Fitters who work beside a hired inspection robot want to park a lamp there. The lamp has a round magnetic foot, 30 mm across. A short tube points toward the robot, and this part makes the parking face on its end.

Requirements:
- Sits centred and square on the tube's end. The tube is mild steel, 26.9 mm outside with a 2.3 mm wall.
- Gives the whole magnetic foot a flat face to hold on.
- Stays on the tube for good, and takes a 200 N shove anywhere on its rim.
- Has no corner that can cut a hand or snag a sleeve.
- Stands dust and splashes indoors.
- 1,000 a year, at the lowest cost.

A magnet needs steel, and the tube is mild steel too, so a welded plate of S235 answers both.

It is 38 mm square. The 30 mm foot has 3.5 mm of flat to spare on each side. Behind the plate, 5.5 mm stands out past the tube at the middle of each side, which gives a fillet weld somewhere to lie. The corners have a 5 mm radius. That rounds the outline only: the edges round both faces are left sharp by the laser and could cut a hand. Both are rounded by 0.5 mm before the plate is welded, which still leaves the foot a flat 37 mm square.

The worst shove is on a corner, 11 mm outside the tube. There 200 N makes 2.3 Nm across a section 27 mm wide. At 5 mm thick that is about 20 MPa. Bending alone would allow 3 mm, at 56 MPa, but thicker steel distorts less in welding and gives the magnet more to hold.

The plate has no holes or bends, so one laser cut and a pass through a deburring machine make it. It is coated after welding, so that the seam is covered as well.

CAD program (build123d, mm):

```python
"""End plate."""

from build123d import *

END_PLATE, END_PLATE_T = 38, 5
EDGE_R = 0.5  # takes off the sharp edges that the laser leaves round both faces


def end_plate_sketch():
    with BuildSketch() as plate:
        RectangleRounded(END_PLATE, END_PLATE, 5)
    return plate.sketch


with BuildPart() as piece:
    extrude(end_plate_sketch(), END_PLATE_T)
    fillet([e for face in piece.faces().filter_by(Axis.Z) for e in face.edges()], EDGE_R)

result = piece.part
```
